Three rollers centre the work in a lathe steady rest, and each must be adjustable by at least 0.1 mm either way toward the work. This axle holds one roller in its fork. Datum: middle of the roller.

- Roller: bore 15, 19 wide, with a 2 mm grease hole in its inner ring at the datum.
- Fork: the lower lug has a 14.5 mm bore and its inner face at z −9.5; the upper has an 18 mm bore and its face at 9.9. The outer seats are at z ±17.47.
- Screwed caps, M8 with 12 mm stems, close both ends. The lower must clamp on its lug; the upper must not squeeze the fork.
- Grease arrives in the lower bore at z −14.
- Load 4.83 kN. It is set with a screwdriver at its upper-lug end, which faces down on one of the three.
- 600 a year.

Adjustment comes from the axle itself: the 15 mm roller seat is turned 0.15 mm off the axis of the two ends. Starting mid-range, a quarter turn either way moves the roller 0.15 mm toward or away from the work. A slot across the top end does the turning.

The diameters step up from 14.48 to 17.98 mm, so it drops in from above. The shoulder at z 9.5 bears on the inner ring. The lower end stops at −17, short of its seat, so that cap pulls shoulder, ring and lug together. The upper end stands at 17.7, just proud, so that cap tightens on the axle and leaves the fork alone.

Two ring grooves, joined by a flute, carry grease from z −14 to the roller at any setting. At the middle groove, 12.5 mm across with a 6.8 mm bore, bending is 4,830 × 4.4 = 21 N·m, or about 120 MPa. Turned and ground 42CrMo4 is ample without hardening.

CAD program (OpenSCAD, mm):

```openscad
// Axle. The roller's middle is z = 0; its seat lies off the axis, toward +Y.

$fn = 96;
eps = 0.01;

M8 = [8, 1.25, 6.8];
ROLLER_W = 19;
LEAD_IN = 0.5;
LOCK_Z = -14;
AXLE_FOOT_D = 14.5;
AXLE_D = 15;
AXLE_HEAD_D = 18;
AXLE_FIT = 0.02;
ECCENTRIC = 0.15;
AXLE_STEP_Z = -9;
AXLE_SLOT_W = 2.4;
AXLE_SLOT_DEPTH = 1.5;
AXLE_GROOVE_D = 12.5;  // two rings and a flute lead the grease from the lug to the inner ring
AXLE_THREAD = 14.5;
AXLE_RELIEF_D = 14.4;
AXLE_RELIEF_W = 1.3;

top = 17.7;
bottom = -17;
shoulder = ROLLER_W / 2;
foot_d = AXLE_FOOT_D - AXLE_FIT;
seat_d = AXLE_D - AXLE_FIT;
head_d = AXLE_HEAD_D - AXLE_FIT;

module ring_groove(groove_d, open_d, width, z) {
    translate([0, 0, z])
        difference() {
            cylinder(d = open_d, h = width, center = true);
            cylinder(d = groove_d, h = width + 2 * eps, center = true);
        }
}

module foot() {
    translate([0, 0, bottom]) {
        cylinder(d1 = foot_d - 2 * LEAD_IN, d2 = foot_d, h = LEAD_IN);
        translate([0, 0, LEAD_IN])
            cylinder(d = foot_d, h = AXLE_STEP_Z - bottom - LEAD_IN + eps);
    }
}

// Lead-in from the foot to the seat, and the grinding relief under the head
module seat() {
    intersection() {
        translate([0, ECCENTRIC, AXLE_STEP_Z - eps])
            cylinder(d = seat_d, h = shoulder - AXLE_STEP_Z + 3 * eps);
        rotate_extrude()
            polygon([
                [0, AXLE_STEP_Z],
                [foot_d / 2, AXLE_STEP_Z],
                [head_d / 2, AXLE_STEP_Z + (head_d - foot_d) / 2],
                [head_d / 2, shoulder - AXLE_RELIEF_W],
                [AXLE_RELIEF_D / 2, shoulder - AXLE_RELIEF_W],
                [AXLE_RELIEF_D / 2, shoulder + eps],
                [0, shoulder + eps]
            ]);
    }
}

module head() {
    translate([0, 0, shoulder])
        cylinder(d = head_d, h = top - shoulder - LEAD_IN);
    translate([0, 0, top - LEAD_IN])
        cylinder(d1 = head_d, d2 = head_d - 2 * LEAD_IN, h = LEAD_IN);
}

// Countersunk hole, down from z = 0
module thread_hole() {
    translate([0, 0, -AXLE_THREAD])
        cylinder(d = M8[0], h = AXLE_THREAD + eps);
    translate([0, 0, -LEAD_IN])
        cylinder(r1 = M8[0] / 2, r2 = M8[0] / 2 + LEAD_IN + eps, h = LEAD_IN + eps);
}

difference() {
    union() {
        foot();
        seat();
        head();
    }

    // Grease rings and the flute between them
    for (z = [LOCK_Z, 0])
        ring_groove(AXLE_GROOVE_D, AXLE_HEAD_D, AXLE_SLOT_W, z);
    hull()
        for (z = [LOCK_Z + LEAD_IN / 2, -LEAD_IN / 2])
            translate([-AXLE_GROOVE_D / 2, 0, z])
                rotate([0, -90, 0])
                    cylinder(d = AXLE_SLOT_W, h = AXLE_D);

    // Bore, threaded from both ends
    translate([0, 0, bottom - eps])
        cylinder(d = M8[2], h = top - bottom + 2 * eps);
    translate([0, 0, top])
        thread_hole();
    translate([0, 0, bottom])
        mirror([0, 0, 1])
            thread_hole();

    // Setting slot
    translate([-AXLE_SLOT_W / 2, -AXLE_HEAD_D, top - AXLE_SLOT_DEPTH])
        cube([AXLE_SLOT_W, 2 * AXLE_HEAD_D, AXLE_SLOT_DEPTH + eps]);
}
```
